A finger starts the robot vacuum cleaner by this key, which passes the push to a small switch with a 3.5 mm button, 1.6 N and 0.25 mm of travel. Taking the button's top as zero, a fascia lies from 4 to 7 mm above it with an opening of 12.4 × 24.4 mm, corners 5.7 mm in radius, and the shell just below the fascia is open by 15 × 27 mm. The key must not fall out when the robot is turned over, and must also work when pressed at one end; 50,000 are needed a year.

The fascia can hold the key captive, so it needs no fastening. I mould it in polycarbonate as a cap of 12 × 24 mm, with 0.2 mm of play all round, standing 0.3 mm proud so that a finger finds it.

A flange of 14.4 × 26.4 mm round its foot is too large for the opening and stays 0.35 mm under the fascia. Pressed at one end, the key tips until the far flange touches the fascia, and the middle still goes down. A central post, 3 mm at its tip, rests on the switch's button.

The cap is hollow below, with 1.6 mm left at the top, so that it doesn't sink there. A solid post would be 3.1 mm thick at its root, nearly twice the top's wall, and would leave a sink mark in the middle of the key. The post is therefore a cross, 3 mm wide at its tip, of ribs 0.8 mm thick there and 0.9 mm at the root, which is less than 60% of the top's wall. The gate is on the flange, where nobody sees it.

The model, in FreeCAD:

```python
"""Key. Heights are from the floor under the robot; the top of the switch's button is at z = 68."""

import math
import FreeCAD as App
import Part
from FreeCAD import Vector

DRAFT = 1
RIB_DRAFT = 0.6
WALL = 3
BOARD = 1.6
HEIGHT = 75
DECK_Z = HEIGHT - WALL
KEY_L = 24
KEY_W = 12
KEY_FLANGE_Z = DECK_Z - 1.55
KEY_BOARD_Z = 61.4


def pads(length, width, r, z):
    """The outline of a rounded rectangle at height z."""
    x, y = length / 2, width / 2
    a, b = x - r, y - r
    up = Vector(0, 0, 1)
    return Part.Wire([
        Part.makeLine(Vector(x, -b, z), Vector(x, b, z)),
        Part.makeCircle(r, Vector(a, b, z), up, 0, 90),
        Part.makeLine(Vector(a, y, z), Vector(-a, y, z)),
        Part.makeCircle(r, Vector(-a, b, z), up, 90, 180),
        Part.makeLine(Vector(-x, b, z), Vector(-x, -b, z)),
        Part.makeCircle(r, Vector(-a, -b, z), up, 180, 270),
        Part.makeLine(Vector(-a, -y, z), Vector(a, -y, z)),
        Part.makeCircle(r, Vector(a, -b, z), up, 270, 360),
    ])


def cross(length, width, z):
    """The outline of a cross with equal arms at height z."""
    a, b = length / 2, width / 2
    points = [(a, -b), (a, b), (b, b), (b, a), (-b, a), (-b, b),
              (-a, b), (-a, -b), (-b, -b), (-b, -a), (b, -a), (b, -b)]
    return Part.makePolygon([Vector(x, y, z) for x, y in points + points[:1]])


def pull(length, width, r, start, end):
    """Extrudes a rounded rectangle from one height to another; it narrows on the way by the draft angle."""
    d = abs(end - start) * math.tan(math.radians(DRAFT))
    return Part.makeLoft([pads(length, width, r, start),
                          pads(length - 2 * d, width - 2 * d, r - d, end)], True, True)


def rib(length, width, tip, root):
    """A cross-shaped rib that has its given size at the tip and grows toward its root."""
    d = abs(root - tip) * math.tan(math.radians(RIB_DRAFT))
    return Part.makeLoft([cross(length, width, tip),
                          cross(length + 2 * d, width + 2 * d, root)], True, True)


def prism(length, width, r, start, end):
    return Part.Face(pads(length, width, r, start)).extrude(Vector(0, 0, end - start))


part = prism(KEY_W, KEY_L, 5.5, KEY_FLANGE_Z, HEIGHT + 0.3)
part = part.makeFillet(0.5, [e for e in part.Edges if e.BoundBox.ZMin > HEIGHT + 0.2])
part = part.fuse(prism(KEY_W + 2.4, KEY_L + 2.4, 6.7, KEY_FLANGE_Z, KEY_FLANGE_Z + 1.2)).removeSplitter()
part = part.cut(pull(KEY_W - 3, KEY_L - 3, 4, KEY_FLANGE_Z, HEIGHT - 1.3))
post = rib(3, 0.8, KEY_BOARD_Z + BOARD + 5, HEIGHT - 1)  # post on the switch's button, a cross so that the top doesn't sink
part = part.fuse(post).removeSplitter()

result = part
Part.show(result)
```
